Two 25 mm wheels, each with a hub 5 mm long and a 1 mm bore, have to be carried under the nose of a 30 g toy aeroplane and cushioned in landings of ten times its weight. The mounting is a socket round a stick 6.4 mm wide: measured from the top centre of the stick's front end, it has 2.2 mm of room ahead, and a groove 0.75 mm high along each flank, 5 mm down, that runs out at the socket's mouth 11 mm back. The propeller's tips pass 100 mm below the same point and need at least 10 mm to the floor when the stick is level; the wheels must turn freely and stay on, and 50,000 sets are made a year.

Legs that cushion a landing and also serve as axles suggest one piece of spring wire. At 0.8 mm it is 0.05 mm tight in the grooves. The top is a square U whose crossbar fits the room ahead of the stick, so the stick traps it.

Behind the mouth the legs spread and slope back to wheels 85 mm apart, centred 101.5 mm down. With 25 mm wheels that leaves about 13 mm under the propeller, less an estimated 2 to 3 mm as the legs give under the weight. In a tenfold landing each wheel takes 1.5 N, 39 mm from the leg's top: 59 N mm, or about 1,170 MPa, which hard spring wire stands.

Every bend has a 1.6 mm radius, so the wire former needs one tool. Each axle is straight for 6.6 mm, leaving 1.6 mm beside the hub for the jaws that bend the 4.5 mm tip once the wheel is on.

The model, in CadQuery:

```python
"""Gear wire. Its two cut ends are chamfered, free of burrs; the chamfers are left out here."""

from math import cos, pi, radians, sin, tan
import cadquery as cq

STICK_W = 6.4
SOCKET_DEPTH = 11
GEAR_ROOM = 2.2
WIRE_D, WIRE_BEND_R = 0.8, 1.6
GEAR_Y, GEAR_Z = (STICK_W + WIRE_D) / 2, -5
WHEEL_X, TRACK, WHEEL_Z, CAMBER = -22, 85, -101.5, 8
AXLE_IN, AXLE_OUT, TIP_L = 4, 5.2, 4.5  # from the wheel's middle to each bend; the bent tip


def axle(side):
    """A wheel's plane: z runs outward along its axle. side is 1 or -1."""
    return cq.Plane(
        origin=(WHEEL_X, side * TRACK / 2, WHEEL_Z),
        xDir=(1, 0, 0),
        normal=(0, side * cos(radians(CAMBER)), -sin(radians(CAMBER))),
    )


def bent_wire(points, radius):
    """A path of straight lines through the points, with an arc at each corner."""
    edges = []
    start = points[0]
    for before, corner, after in zip(points, points[1:], points[2:]):
        back = (before - corner).normalized()
        ahead = (after - corner).normalized()
        setback = radius / tan(back.getAngle(ahead) / 2)
        arc_start, arc_end = corner + back * setback, corner + ahead * setback
        edges.append(cq.Edge.makeLine(start, arc_start))
        edges.append(cq.Edge.makeTangentArc(arc_start, back * -1, arc_end))
        start = arc_end
    edges.append(cq.Edge.makeLine(start, points[-1]))
    return cq.Wire.assembleEdges(edges)


def gear_points(bent=True):
    """From tip to tip; the tips stay straight until the wheels are on."""
    def leg(side):
        tip = [(0, 0, AXLE_OUT), (-TIP_L, 0, AXLE_OUT)] if bent else [(0, 0, AXLE_OUT + TIP_L - (2 - pi / 2) * WIRE_BEND_R)]
        top = [cq.Vector(x, side * GEAR_Y, GEAR_Z) for x in (GEAR_ROOM - WIRE_D / 2, -SOCKET_DEPTH - WIRE_BEND_R)]
        return top + [axle(side).toWorldCoords(point) for point in [(0, 0, -AXLE_IN), *tip]]
    return [*reversed(leg(-1)), *leg(1)]


bent = True
points = gear_points(bent)
path = bent_wire(points, WIRE_BEND_R)
diameter = WIRE_D

profile = cq.Wire.makeCircle(diameter / 2, points[0], (points[1] - points[0]).normalized())
wire = cq.Solid.sweep(profile, [], path)

result = cq.Workplane(obj=wire)
```
